- Holds the front bearing of a servo motor in its housing and carries the shaft seal.
- Datum: the mounting face; the shaft points forward.
- Housing: a round recess of 62, open to the front, with its floor 0.15 behind the datum. Three M3 threads in the floor, on a 49 circle, 120° apart.
- Bearing: 35 outside, in a 35 bore. Its outer ring, about 29 inside, has its front face 2.5 behind the datum.
- O-ring of 1.5 cord in the floor, in a groove from 38 to 42 diameter and 1 deep.
- Seal: 15 x 23 x 3.
- A circlip up to 22 across turns with the shaft, from 1.5 to 2.5 behind the datum.
- Nothing may stand more than 3 ahead of the datum, where the machine's pilot bore ends.
- The shaft can pull outward with 119 N. Splashes, 72 °C. 12,000 a year.

The keeper must press on the bearing and nowhere else. Its flange is 3 mm thick and its nose reaches 2.5 mm back to the outer ring, so the flange stops 0.15 mm short of the recess floor and nearly all the screw force goes into the ring. Three M3 screws at 600 N each give 1800 N against a pull of 119 N.

That gap leaves 1.15 mm for the 1.5 mm O-ring, a squeeze of 23%. The screws lie outside the ring, countersunk to stay flush with the front.

Seal bore, nose and faces are all turned fits, so a casting would save little but chips; I turn the piece from 6061-T6 bar. The nose, 34.96 mm, centres it in the bearing's seat and so lines the seal up with the shaft. The seal stops on a shoulder 0.8 mm thick with a 19 mm hole. Behind it the bore opens to 29 mm, clear of the turning circlip.

The model, in CadQuery:

```python
"""Bearing keeper."""

import math
import cadquery as cq

PILOT_H = 3
LEAD_IN = 0.4
M3_HOLE = 3.4
X_FRONT_BEARING = 2.5
FRONT_RELIEF_D = 29
SEAL_D, SEAL_W, SEAL_STOP_D, SEAL_STOP_T = 23, 3, 19, 0.8
KEEPER_T = PILOT_H
KEEPER_D = 58
KEEPER_NOSE_D = 34.96
KEEPER_PCD = 49
KEEPER_ANGLES = (90, 210, 330)
CSK_D = 6.8


def turn(point, angle):
    c, s = math.cos(math.radians(angle)), math.sin(math.radians(angle))
    return (point[0] * c - point[1] * s, point[0] * s + point[1] * c, *point[2:])


def on_circle(pcd, angles):
    return [turn((pcd / 2, 0), a) for a in angles]


def half_section(*points):
    """A closed profile from points (r, z), to revolve about z."""
    return cq.Workplane("XZ").polyline(points).close()


KEEPER_SCREWS = on_circle(KEEPER_PCD, KEEPER_ANGLES)

rim, nose, relief, seal, stop, c = KEEPER_D / 2, KEEPER_NOSE_D / 2, FRONT_RELIEF_D / 2, SEAL_D / 2, SEAL_STOP_D / 2, LEAD_IN
keeper = half_section(
    (seal + c, -KEEPER_T), (rim - c, -KEEPER_T), (rim, c - KEEPER_T), (rim, 0), (nose, 0), (nose, X_FRONT_BEARING - c), (nose - c, X_FRONT_BEARING),
    (relief, X_FRONT_BEARING), (relief, SEAL_STOP_T), (stop, SEAL_STOP_T), (stop, SEAL_W - KEEPER_T), (seal, SEAL_W - KEEPER_T), (seal, c - KEEPER_T),
).revolve(360, (0, 0, 0), (0, 1, 0))

# seen from below, y runs the other way
keeper = (
    keeper.faces("<Z")
    .workplane(origin=(0, 0, -KEEPER_T))
    .pushPoints([(x, -y) for x, y in KEEPER_SCREWS])
    .cskHole(M3_HOLE, CSK_D, 90)
)

result = keeper
```
